- One of these stands on each side of a feed hopper and backs the joint between two wall sheets.
- Heights are from the floor, lengths from the hopper's front wall, widths from its centreline.
- Below: a base channel of bent sheet, from 477 to 537 mm out. Its top face lies at 870 mm and is flat from 486 mm outward; the inner edge is rounded to 9 mm.
- Inside: a fixed 3 mm sheet ends at 1,086 mm; a removable 1.5 mm side wall starts at 1,087 mm. Both have their outer faces 477 mm out.
- The side wall has four 9 mm holes for M8 screws on the line 1,100 mm, at heights 930, 1,200, 1,470 and 1,740 mm. The screws go in from inside the hopper.
- Above: both sheets fold outward, undersides at 1,997 mm or higher.
- Feed presses outward with 2 kPa at the hopper floor (830 mm), falling to nothing at 2,000 mm, over 380 mm of wall.
- Wet, corrosive barn air.
- 120 a year.

It is a post that stands on the channel and is pushed outward. The feed's force is ½ × 2 kPa × 1.17 m × 0.38 m = 445 N, acting about 0.35 m above the channel's top: 156 Nm at the foot. I use 60 x 40 x 3 tube in S235 with the 60 mm side pointing outward. It matches the channel's 60 mm width, and even through a screw hole the stress is only about 20 MPa. At the foot the inner wall overhangs the channel's rounded edge, so I count on the welds along the other three sides alone, less the drain notch in the outer one: about 50 MPa, which S235 bears easily.

The 40 mm face spans 1,080 to 1,120 mm, but its corners are rounded to 6 mm, so it is flat only from 1,086 to 1,114 mm. The side wall's edge lies on the flat. The fixed sheet's edge only just reaches it, so that sheet is welded to the tube's rounded corner to close the seam.

Sawn square at both ends, it runs from 870 to 1,992 mm, 1,122 mm long. That stops 5 mm short of the folded sheet, so a long cut can't lift the rim.

Four 11 mm holes go through the inner wall only, for M8 rivet nuts: nobody can reach inside the tube with a spanner. The outer wall has only a drain notch, 10 mm wide and 8 mm high, in the middle of its foot, kept free of weld. Water drips into the open top through the 1 mm gap between the folded sheets; with a whole outer wall it would find no clear way out at the foot and rust the bare inside. Through the notch it runs off over the channel's outer edge. The part is symmetrical front to back, so one piece serves both sides. It is welded in and painted.

The model, in build123d:

```python
"""Front upright. Z is the height from the floor; X and Y start at the tube's axis, 507 mm out and 1,100 mm from the front wall, and +X points outward."""

import math
from build123d import *

rivet_nut_sizes = {4: (6, 10, 5), 5: (7, 11, 5), 6: (9, 13, 6), 8: (11, 15, 6)}  # as set, by thread: hole, length, depth at which the thread starts
m4_hole, m5_hole, m6_hole, rivet_nut_hole = (hole for hole, *_ in rivet_nut_sizes.values())
rib_depth = 60
rib_w = 40
rib_wall = 3
floor_z = 780
base_h = 180
base_top = floor_z + base_h / 2
rim_z = 2000
rib_top = rim_z - 8
wall_bolt_zs = [930 + 270 * k for k in range(4)]
drain_w, drain_h = 10, 8  # notch in the outer wall's foot, kept free of weld
X, Y, Z = Vector(1, 0, 0), Vector(0, 1, 0), Vector(0, 0, 1)
axes = {"x": X, "y": Y, "z": Z}
CUT = Mode.SUBTRACT


def work_plane(axis, at):
    return {"x": Plane.YZ.offset(at), "y": Plane.XZ.offset(-at), "z": Plane.XY.offset(at)}[axis]


def outline(plane, corners):
    """A closed sketch; a third number rounds that corner."""
    with BuildSketch(plane) as sketch:
        Polygon(*[c[:2] for c in corners], align=None)
        for radius in {c[2] for c in corners if len(c) > 2 and c[2]}:
            spots = [c[:2] for c in corners if c[2:] == (radius,)]
            fillet([v for v in sketch.vertices() if any(math.dist((v.X, v.Y), s) < 1e-4 for s in spots)], radius)
    return sketch.sketch


def rect(u0, u1, v0, v1, radius=0):
    return [(u0, v0, radius), (u1, v0, radius), (u1, v1, radius), (u0, v1, radius)]


def centred(width, height, radius=0):
    return rect(-width / 2, width / 2, -height / 2, height / 2, radius)


def pad(axis, a, b, corners, mode=Mode.ADD):
    extrude(outline(work_plane(axis, min(a, b)), corners), abs(b - a), dir=axes[axis], mode=mode)


def boss(axis, a, b, d, centres=((0, 0),), mode=Mode.ADD):
    with BuildSketch(work_plane(axis, min(a, b))) as sketch:
        with Locations(*centres):
            Circle(d / 2)
    extrude(sketch.sketch, abs(b - a), dir=axes[axis], mode=mode)


def holes(axis, a, b, d, centres=((0, 0),)):
    boss(axis, a, b, d, centres, CUT)


def box_tube(axis, a, b, width, height, wall):
    pad(axis, a, b, centred(width, height, 2 * wall))
    pad(axis, a, b, centred(width - 2 * wall, height - 2 * wall, wall), CUT)


def upright(hand=1):
    box_tube("z", base_top, rib_top, rib_depth, rib_w, rib_wall)
    holes("x", -hand * rib_depth, 0, rivet_nut_hole, [(0, z) for z in wall_bolt_zs])


with BuildPart() as part:
    upright()
    pad("x", 0, rib_depth, rect(-drain_w / 2, drain_w / 2, base_top - 1, base_top + drain_h), CUT)  # drain, through the outer wall only

result = part.part
```
